The hub carries nine steel needles, 0.25 mm thick and 5 mm long, which must stand 2.5 mm out of its front face and at least 1.8 mm apart. Measured back from that face, a push rod begins at 3.3 mm; its tip is 1.75 mm thick with a flat 0.5 mm off the axis. The hub runs in a clear shell with a 7.8 mm bore at the front that widens 1 mm over 20.8 mm, and must keep serum off a fixed 4.3 to 4.5 mm tube whose front end lies between 5.35 and 10.6 mm behind the face as the hub moves; other parts leave room up to 12.5 mm. It makes 117 strokes a second against 2 N, is sterilised at 60 °C and used once, and 2,000 a year are needed.

A light part that takes glue well is wanted, so I mould it in ABS with the needle holes formed in the tool.

One needle is in the centre and eight are on a 2.65 mm radius. Neighbours on the ring are then 2 x 2.65 x sin 22.5° = 2.03 mm apart. The holes are 0.3 mm wide and 2.5 mm deep, which leaves half of each needle out and a thin gap for glue.

The solid head is 5 mm long, 0.35 mm short of the tube at its nearest. A D-shaped socket, 2 mm deep from the back, takes the rod's tip. It has 0.3 mm of spare depth so that a jig can set the length.

Behind the head a skirt runs to 11.5 mm. It still covers the tube by 0.9 mm at the front of the travel, so serum has no straight path to the rod.

The part in CadQuery (millimetres):

```python
"""Needle hub."""

from math import cos, radians, sin, sqrt
import cadquery as cq

INSIDE_R = 0.3
FIT = 0.05
NEEDLE_IN = 2.5
NEEDLE_HOLE = 0.3
NEEDLE_RING = 2.65
NEEDLES = [(0, 0)] + [(NEEDLE_RING * cos(radians(a)), NEEDLE_RING * sin(radians(a))) for a in range(0, 360, 45)]
HUB_HEAD = 5
HUB_L = 11.5
HUB_SOCKET = 2
HUB_STEP_D = 6.8
HUB_STEP_R = 0.2
HUB_BORE_D = 4.9
HUB_SECTION = [(0, 0), (0, 6.7), (2.5, HUB_STEP_D), (2.5, 7.3), (4.5, 7.4), (4.5, 7.15), (HUB_L, 7), (HUB_L, 5.1), (HUB_HEAD, HUB_BORE_D), (HUB_HEAD, 0)]
ROD_D = 2
ROD_FLAT = 0.6


def flatted(plane, play):
    r = ROD_D / 2 + play
    flat = ROD_FLAT + play
    half = sqrt(r**2 - flat**2)
    return plane.moveTo(-half, flat).threePointArc((0, -r), (half, flat)).close()


def round_edge(body, d, size):
    return body.edges("%CIRCLE").filter(lambda e: abs(e.radius() - d / 2) < 1e-3).fillet(size)


hub = (
    cq.Workplane("XY")
    .polyline([(x, d / 2) for x, d in HUB_SECTION])
    .close()
    .revolve(360, (0, 0, 0), (1, 0, 0))
)
hub = round_edge(hub, HUB_STEP_D, HUB_STEP_R)
hub = round_edge(hub, HUB_BORE_D, INSIDE_R)

socket = flatted(cq.Workplane("YZ", origin=(HUB_HEAD, 0, 0)), -FIT).extrude(-HUB_SOCKET)
needles = cq.Workplane("YZ").pushPoints(NEEDLES).circle(NEEDLE_HOLE / 2).extrude(NEEDLE_IN)

result = hub.cut(socket).cut(needles)
```
